Everything that makes a robot's laser head spin sits on this part, which hangs under the robot's deck. From the head's axis and the floor: four deck bosses for 2.9 mm screws end 64 mm up, at 42 mm radius on the diagonals; a turret cap's flange, which must be held up against the deck, has its underside at 74.2; the head's 20 x 32 x 7 bearing starts at 65, the turntable's underside is at 73, with a collar round the bearing down to 65 and a rim 55 mm across down to 65.8, and a 16 mm power coil stands on the axis from 64 up, its wires leaving below. A motor 24.4 mm across, with a 6 mm boss and two M2 screws 17 mm apart crosswise, drives a belt from 48 mm behind the axis, its face at 62; a sensor with a 4 x 5 mm body sits 20.5 mm to the left, and circuit parts below reach 60. The head weighs 45 g, and a parcel drop at 100 times gravity puts 44 N on it; 200,000 a year.

Only 2 mm lie between the circuit parts and the motor's face, so the base is a flat 2 mm plate with everything standing on its upper side. The heads of the four deck screws, 2.4 mm high, hang from it to 59.6 mm, which is 0.4 mm into the circuit parts' height, so the circuit board's designer is asked to keep all parts within 4 mm of these screws' axes below 59 mm, which leaves 0.6 mm of air. Its outline is a band stretched round the four screws and the motor, and the motor hangs below, behind the axis.

One moulding sets the distance between bearing and motor, so the belt needs no adjustment. The bearing's inner ring sits on a spigot of 19.92 mm with a shoulder at 65 mm. It is 0.08 mm loose there and is glued, or a drop upside down would throw the head 1.7 mm off that shoulder, against the turret cap's roof. The spigot is hollow, which leaves room for the coil, and an 8 mm hole lets its wires out.

Round each screw a sleeve, 9.4 mm across, rises to 74.2 mm. The deck's boss passes down inside it while its end presses the cap's flange against the deck, so the same four screws hold cap and base. If the sleeve's bore ended level with the plate's top, the boss would land there at 64 mm just as the sleeve reaches the flange, and mouldings a tenth out could leave the cap loose. So the bore goes 0.3 mm deeper, to 63.7 mm. Boss, sleeve and flange, each a tenth out, use up no more than that, so the boss never lands first; 1.7 mm of plate stays under it.

PC-ABS is chosen for toughness in the parcel drop, where 44 N goes through the spigot into a thin plate. A sharp corner where the spigot stands on that plate would be the first place to crack, so its foot has a radius of 0.45 mm, like the sleeves' feet. All features rise from one side or pass straight through, so an open-and-shut mould is enough.

The part in OpenSCAD (millimetres):

```openscad
// Lidar base.

$fn = 96;

WALL = 2;
DRAFT = 1;
DEEP_DRAFT = 0.6;  // on polished walls that guide or seal
// in the inside corners between walls, which would crack at a knock if sharp; the smaller where a square edge sits
BLEND = 0.9;
SEAT_BLEND = 0.25;
BIG_CLEAR = 3.2;
BIG_BOSS = 5.8;
DECK_Z = 79;
COVER_WALL = 3;
CEILING_Z = DECK_Z - COVER_WALL;
LIDAR_MOTOR_BOSS = 6;  // size 300
LIDAR_MOTOR_PITCH = 17;
LIDAR_SCREW_R = 42;
LIDAR_Z = 62;
LIDAR_BEARING_Z = 65;
LIDAR_MOTOR_Y = -48;

top = LIDAR_Z + WALL;
eps = 0.01;

function slope(angle) = tan(angle);

// Arc in the inside corner between a floor at z and a wall that rises from radius r, leaning in by the draft.
function blend(r, z, size, draft = 0, steps = 12) = [
    for (i = [0 : steps])
        let (t = 270 - (90 - draft) * i / steps)
        [r + size * tan(45 - draft / 2) + size * cos(t), z + size + size * sin(t)]
];

// A round boss, or the core of a hole: d across at z0, narrowing to z1.
module post(d, z0, z1, draft = DRAFT) {
    translate([0, 0, z0])
        cylinder(h = z1 - z0, r1 = d / 2, r2 = d / 2 - (z1 - z0) * slope(draft));
}

module pin(d, z0, z1) {
    post(d, z0, z1, 0);
}

module at_screws() {
    for (a = [45 : 90 : 315])
        translate([LIDAR_SCREW_R * cos(a), LIDAR_SCREW_R * sin(a), 0])
            children();
}

module plate() {
    hull() {
        at_screws() post(2 * 5.2, LIDAR_Z, top);
        translate([0, LIDAR_MOTOR_Y, 0]) post(2 * 13.5, LIDAR_Z, top);
    }
}

module sleeve() {
    r = (BIG_BOSS + 3.6) / 2;
    end = CEILING_Z - 1.8;
    rotate_extrude()
        polygon(concat(
            [[0, top - eps], [r + BLEND / 2, top - eps]],
            blend(r, top, BLEND / 2, DEEP_DRAFT),
            [[r - (end - top) * slope(DEEP_DRAFT), end], [0, end]]
        ));
}

module spigot() {
    rotate_extrude()
        polygon(concat(
            [[0, top - eps], [11.5 + BLEND / 2, top - eps]],
            blend(11.5, top, BLEND / 2),
            [[11.5, LIDAR_BEARING_Z]],
            blend(9.96, LIDAR_BEARING_Z, SEAT_BLEND),
            [
                [9.96, LIDAR_BEARING_Z + 3],
                [9.9, LIDAR_BEARING_Z + 6.7],
                [9.6, LIDAR_BEARING_Z + 7],
                [0, LIDAR_BEARING_Z + 7]
            ]
        ));
}

difference() {
    union() {
        plate();
        at_screws() sleeve();  // these clamp the turret cap's flange
        spigot();  // seat of a 6804
    }

    // sunk into the plate, so that the deck's bosses never land before the flange is clamped
    at_screws() {
        post(BIG_BOSS + 0.4, top - 0.3, 80, -DEEP_DRAFT);
        pin(BIG_CLEAR, 60, 66);
    }

    post(16.1, top, 75, -DEEP_DRAFT);
    pin(8, 60, 66);
    translate([-20.5, 0, 63])
        cube([4 + 2 * 0.06, 5 + 2 * 0.06, 6], center = true);

    translate([0, LIDAR_MOTOR_Y, 0]) {
        pin(LIDAR_MOTOR_BOSS + 0.1, 60, 66);
        for (side = [-1, 1])
            translate([side * LIDAR_MOTOR_PITCH / 2, 0, 0])
                pin(2.3, 60, 66);
    }
}
```
